A child closes this cover over the rabbit's left hind foot, by hand, and may open it again later. It is the outer half of the thigh. Positions are x outboard from the toy's centre, y aft, z from the floor.

The inner half meets it on x = 43.4 − 0.28y. It has three sockets slit into fingers, each with a 2.55 mm lip and a 3 mm bore behind it. They open outboard at (y 41, z 31, x 34.2), (39.5, 19, 34.8) and (27, 25.5, 38.2).

The foot has an upright lug, 3.6 mm thick and 8 mm long, centred on x 34.8, with a 3.1 mm hole along x at y 30, z 17.5. Behind it the inner half has a 3.2 mm hole, starting at x = 32.9. The hip peg's end, 5 mm across with two barbs that spread to 5.9 mm along y, reaches x = 31 at y 49, z 24.6.

Up to 25 N comes up through the foot. Nothing outside may pass x = 55. 150,000 a year.

The foot's load decides the ankle. A 3 mm pin on this half goes through the lug and 2.4 mm into the inner half, so it is held at both ends. Over the 3.8 mm between the faces, 25 N gives 25 × 3.8/4 = 24 N mm, or 9 MPa in the pin.

Three beaded pins, 3.0 mm over the bead and 2.55 at the neck, stand on 3.7 mm posts at the sockets' mouths. The bead is ramped on both sides so that the thigh opens again. It does not strip from a plain mould: to pass the steel round the neck, the solid pin would have to be squeezed by 0.45/3.0 = 15%, and ABS yields at 2 to 3%. Before the part is made, its mould needs a sleeve split into quarters round each of these pins, which moves out with the part and opens by at least 0.4 mm a side: the corners of a quarter pass the bead only after √(1.5² − 0.9²) − 0.9 = 0.3 mm. These three hardly pass the seam, which protects them while the part lies about.

The body is an egg-shaped dome 10.4 mm deep that runs into a smaller lobe at the shin. It is moulded in ABS with 1.6 mm walls and parted along the splayed seam. An opening underneath lets the foot's lug in.

The part in FreeCAD (millimetres):

```python
"""Thigh outer left."""

import FreeCAD as App
import Part
from FreeCAD import Vector
from math import atan2, cos, degrees, radians, sin, sqrt, tan


def polar(centre, radius, angle):
    return centre[0] + radius * cos(radians(angle)), centre[1] + radius * sin(radians(angle))


def bearing(start, end):
    return degrees(atan2(end[1] - start[1], end[0] - start[0]))


BOSS_DRAFT = 0.6
PEG = 3
SNAP_NECK, SNAP_BEAD, SNAP_LIP, SNAP_LONG = 2.55, 3, 1, 2.8  # the beaded pins that close head, body and thighs
THIGH_RIM = [(54, 23.5, 0), (51.5, 31.5, 0), (44, 37.6, 0), (34.5, 40.3, 0), (26, 38.3, 0), (22, 30.5, 0), (24.5, 20.5, 0), (33, 13.8, 0), (43, 12.6, 0), (51, 16.3, 0)]
THIGH_APEX, THIGH_OUT, THIGH_WALL = (37, 26), 10.4, 1.6
THIGH_SEAM, THIGH_SPLAY = 43.4, 0.28
SHIN_RIM = [(37, 20, -1), (34.5, 27.5, -1), (27.5, 30.7, -1), (21.2, 28.8, -1), (19.4, 21, -1), (21.6, 12.8, -1), (28.5, 10.4, -1), (34.5, 12.5, -1)]
SHIN_APEX, SHIN_HALF = (28.5, 20.5), 7
THIGH_SNAPS = [((41, 31), 34.2), ((39.5, 19), 34.8), ((27, 25.5), 38.2)]  # place, and the x of the socket's mouth
ANKLE, ANKLE_X = (30, 17.5), 34.8  # the pin in the foot's lug
ANKLE_LUG, ANKLE_GRIP = (4, 1.8), 2.4  # half length, half thickness; how far the pin goes in


def curve(points):
    """The wire of a smooth closed curve."""
    spline = Part.BSplineCurve()
    spline.interpolate(Points=points, PeriodicFlag=True, Parameters=[float(i) for i in range(len(points) + 1)])
    return Part.Wire([spline.toShape()])


def shrunk(rim, by):
    """The points of a rim, moved inward."""
    around = zip(rim[-1:] + rim[:-1], rim, rim[1:] + rim[:1])
    return [(*polar(point, by, bearing(before, after) + 90), *point[2:]) for before, point, after in around]


def turned(profile, at):
    """A profile of (radius, x), revolved about the line along x through a point (y, z) of the side view."""
    points = [Vector(x, at[0] + r, at[1]) for r, x in profile]
    face = Part.Face(Part.makePolygon(points + points[:1]))
    return face.revolve(Vector(0, at[0], at[1]), Vector(1, 0, 0), 360)


def peg(at, d, start, end):
    """A round peg with a lead-in at its end."""
    lead = 0.4 if end > start else -0.4
    return turned([(0, start), (d / 2, start), (d / 2, end - lead), (d / 2 - abs(lead), end), (0, end)], at)


def dome(rim, apex, height, wall=0):
    """A sculpted half body, lofted from its rim up to its apex; with a wall, the room inside it."""
    edge, top, contours = shrunk(rim, wall), height - wall, []
    for step in range(11):
        h = sin(radians(8.7 * step))
        points = []
        for a, b, wedge in edge:
            s = sqrt((1 - h) * (1 + h - wedge * h * h)) * (1 - 0.03 * h)
            y, z = apex[0] + (a - apex[0]) * s, apex[1] + (b - apex[1]) * s
            points.append(Vector(THIGH_SEAM - THIGH_SPLAY * y + h * top, y, z))
        contours.append(curve(points))
    return Part.makeLoft(contours, True, False, False, 8)


def snap_pin(at, mouth):
    """A beaded pin that points along -x, into a socket whose mouth is there. The bead is an undercut: the mould's steel round the neck has to open."""
    neck, bead = SNAP_NECK / 2, SNAP_BEAD / 2
    profile = [(0, -0.3), (bead, -0.3), (bead, 0), (neck, SNAP_LIP - 0.3), (neck, SNAP_LIP), (bead, SNAP_LIP + bead - neck),
               (bead, SNAP_LIP + 0.7), (neck - 0.2, SNAP_LONG), (0, SNAP_LONG)]
    return turned([(r, mouth - deep) for r, deep in profile], at)


OUTER, INNER = 1, -1


def thigh_body(wall=0):
    """The outer half of the thigh's egg with the shin's lobe; with a wall, the room in it."""
    egg = dome(THIGH_RIM, THIGH_APEX, THIGH_OUT, wall)
    lobe = dome(SHIN_RIM, SHIN_APEX, SHIN_HALF, wall)
    return egg.fuse(lobe).removeSplitter()


def ankle_way():
    (y, _), (long, thick) = ANKLE, ANKLE_LUG
    return Part.makeBox(2 * (thick + 0.05), 2 * (long + 0.15), 17, Vector(ANKLE_X - thick - 0.05, y - long - 0.15, 0))


def ankle_face(half):
    return ANKLE_X + half * (ANKLE_LUG[1] + 0.1)


room = thigh_body(THIGH_WALL)
for at, start in [*THIGH_SNAPS, (ANKLE, ankle_face(OUTER))]:
    radius, height = (PEG + 0.7) / 2, 48 - start
    boss = Part.makeCone(radius, radius + height * tan(radians(BOSS_DRAFT)), height, Vector(start, *at), Vector(1, 0, 0))
    room = room.cut(boss)

thigh = thigh_body().cut(room).cut(ankle_way())
pins = [peg(ANKLE, PEG, ankle_face(OUTER) + 1, ankle_face(INNER) - ANKLE_GRIP)]
for at, mouth in THIGH_SNAPS:
    pins.append(snap_pin(at, mouth))

result = thigh.multiFuse(pins).removeSplitter()
Part.show(result)
```
